The flight controller of a model aircraft is a small circuit board in a two-part case. This is the lower part, which carries the board. Heights are from its underside.

- Board: 46 × 32 mm, 1.6 mm thick, with 2.4 mm holes on a 39 × 25 mm rectangle. Its lower face must lie at 7.6, where the cover's four tubes press it down.
- The cover is 51 × 37 mm with corners of 4 mm radius. Its rim comes down to 1.6 and must not touch, or the board would not be clamped.
- Four 2.2 × 13 mm tapping screws go in from the cover's top, at 13.6, through the board.
- The underside sticks to two foam pads, 18 × 26 mm, 28 mm apart.
- The board senses motion, so it may not rattle.
- Light duty otherwise: a few grams, indoors or under a canopy. 1,500 a year.

The board is clamped at its four holes and nowhere else, so the base is a plate with four posts. ABS moulds flat and takes tapping screws well, and the load is tiny.

The plate matches the cover's outline and is 1.4 mm thick. That leaves 0.2 mm under the cover's rim, so the screws' whole force goes through the tubes, the board and the posts.

The posts are 5 mm across at the foot, drafted by 1°, and end at 7.6 mm. Their holes are 1.8 mm at the mouth for the 2.2 mm screw, with about 1.5 mm of wall round them. A screw that starts at 13.6 and is 13 mm long ends 0.6 mm above the underside, inside the plate's thickness. The holes therefore go right through, slightly tapered so that the core pins draw out. Nothing stands out below, so the underside lies flat on its foam.

CAD program (OpenSCAD, mm):

```openscad
// Controller base.

$fn = 96;

DRAFT = 1;
PILOT_22 = 1.7;
PILOT_DRAFT = 0.6;
BOARD_Z = 7.6;
BOARD_SCREWS = [39, 25];
CASE_SIZE = [51, 37];
CASE_R = 4;
CASE_WALL = 1.4;
CASE_BOSS_D = 5;
eps = 0.01;

module at_board_screws() {
    for (x = [-1, 1], y = [-1, 1])
        translate([x * BOARD_SCREWS[0] / 2, y * BOARD_SCREWS[1] / 2, 0])
            children();
}

module plate() {
    linear_extrude(CASE_WALL)
        offset(r = CASE_R)
            square([CASE_SIZE[0] - 2 * CASE_R, CASE_SIZE[1] - 2 * CASE_R], center = true);
}

module boss() {
    cylinder(h = BOARD_Z,
             r1 = CASE_BOSS_D / 2,
             r2 = CASE_BOSS_D / 2 - BOARD_Z * tan(DRAFT));
}

// Widest at the top, with the taper carried on past both ends.
module pilot() {
    r_top = PILOT_22 / 2 + 0.05;
    translate([0, 0, -eps])
        cylinder(h = BOARD_Z + 2 * eps,
                 r1 = r_top - (BOARD_Z + eps) * tan(PILOT_DRAFT),
                 r2 = r_top + eps * tan(PILOT_DRAFT));
}

difference() {
    union() {
        plate();
        at_board_screws() boss();
    }
    at_board_screws() pilot();
}
```
